Job: clamp the output bearing into an ankle drive's housing, and centre the drive in the robot's shin. Four per robot, 400 a year.

Heights are from the housing's front face, positive toward the crank. The bearing's outer ring is 65 mm across and stands 1.7 out of the housing; touch it only outside 58 mm diameter, as rollers and inner ring turn further in. An output flange of 45 mm turns in the middle. The shin's plate seats at 3.5, is 4 thick and has a 50 mm bore. The drive goes in through a 79 mm bay. The crank sweeps by at 8.5.

Twelve M3 screws on a 72 mm circle, the first at 0°, come through the shin into the housing. Three M2 threads in the housing, at 15°, 135° and 255° on the same circle, are there to keep the drive together on the bench. The crank tilts the bearing with up to 58 N m.

The ring has three round fits that must share one axis: bearing, shin bore and outside. It is turned from 7075, because only 1.8 mm is left between the bearing's face and the shin.

The recess for the bearing is 65 mm across and 1.65 deep against a ring that stands out 1.7. The retainer thus meets the bearing first, and the screws close the last 0.05 mm as clamping force. Inside 58 mm the face is relieved by another 0.4, clear of everything that turns.

A nose of 49.96 mm, 3 mm high, centres the drive in the shin and ends 2 mm short of the crank. The 46 mm bore leaves 0.5 mm round the flange.

The outside is 78 mm, to pass the bay. Twelve plain holes let the shin's screws clamp shin, retainer and housing in one stack; the tilt adds only 4 x 58,000 / (12 x 72) = 270 N to the worst screw. Three countersunk M2 holes keep those heads below the shin's seat.

CAD program (FreeCAD, mm):

```python
"""Ankle retainer. Z points toward the crank; the housing's front face lies at z = -0.5, so the brief's heights are z + 0.5."""

import math
import FreeCAD as App
import Part
from FreeCAD import Vector

CLEAR = {2: 2.4, 3: 3.4, 4: 4.5, 5: 5.5, 6: 6.6, 8: 9}
LEAD_IN = 0.5
SLIP = 0.04
SHIM_T = 0.2  # under an output bearing of full width; each shim is picked to its measured ring and pocket, for a nip of 0.03 to 0.06
SMALL_PILOT_D = 50
SMALL_NOSE = 3
SMALL_PLATE = 4
ANKLE_FACE, ANKLE_MOUNT, ANKLE_FLANGE_D = 3, (72, 12, 0), 45
ANKLE_D = 78
ANKLE_RETAINER_Z, ANKLE_RETAINER_SCREWS = -0.45, (72, 3, 15)
ANKLE_BEARING, ANKLE_SHIM = (40, 65, 10), (59, 64.9, SHIM_T)  # sealed crossed roller bearing: static safety 3 at a push-off, 2.3 at the peak torque
ANKLE_REDUCER_TOP = -9


def polar(r, angle):
    return r * math.cos(math.radians(angle)), r * math.sin(math.radians(angle))


def circle_of(d, count, first):
    return [polar(d / 2, first + 360 * k / count) for k in range(count)]


def lathe(profile):
    """The half section of a turned piece, from corners (diameter, z) or (diameter, z, chamfer)."""
    corners = [Vector(p[0] / 2, 0, p[1]) for p in profile]
    points = []
    for k, (p, corner) in enumerate(zip(profile, corners)):
        if len(p) > 2:
            back = (corners[k - 1] - corner).normalize()
            on = (corners[(k + 1) % len(corners)] - corner).normalize()
            points += [corner + back * p[2], corner + on * p[2]]
        else:
            points.append(corner)
    return Part.Face(Part.makePolygon(points + points[:1]))


def holes(part, z, points, d, depth):
    """Sinks holes into the part, from the height z downward."""
    return part.cut([Part.makeCylinder(d / 2, depth, Vector(x, y, z - depth)) for x, y in points])


ANKLE_BEARING_Z = ANKLE_REDUCER_TOP + SHIM_T
ANKLE_BEARING_TOP = ANKLE_BEARING_Z + ANKLE_BEARING[2]
ANKLE_NOSE = ANKLE_FACE + SMALL_NOSE
ANKLE_RETAINER = [  # its face is relieved over rollers and inner ring
    (ANKLE_FLANGE_D + 1, ANKLE_NOSE), (SMALL_PILOT_D - SLIP, ANKLE_NOSE, LEAD_IN), (SMALL_PILOT_D - SLIP, ANKLE_FACE), (ANKLE_D, ANKLE_FACE, 0.3), (ANKLE_D, ANKLE_RETAINER_Z),
    (ANKLE_BEARING[1], ANKLE_RETAINER_Z, 0.3), (ANKLE_BEARING[1], ANKLE_BEARING_TOP), (ANKLE_SHIM[0] - 1, ANKLE_BEARING_TOP), (ANKLE_SHIM[0] - 1, ANKLE_BEARING_TOP + 0.4),
    (ANKLE_FLANGE_D + 1, ANKLE_BEARING_TOP + 0.4)]
COUNTERSINK_D = 4.6
profile = ANKLE_RETAINER
z = ANKLE_FACE
mount = ANKLE_MOUNT
screws = ANKLE_RETAINER_SCREWS

ring = lathe(profile).revolve(Vector(0, 0, 0), Vector(0, 0, 1), 360)
ring = holes(ring, z, circle_of(*mount), CLEAR[3], SMALL_PLATE)
ring = holes(ring, z, circle_of(*screws), CLEAR[2], SMALL_PLATE)
sink = (COUNTERSINK_D - CLEAR[2]) / 2  # 90 degree countersink
ring = ring.cut([Part.makeCone(CLEAR[2] / 2, COUNTERSINK_D / 2, sink, Vector(x, y, z - sink)) for x, y in circle_of(*screws)])

result = ring
Part.show(result)
```
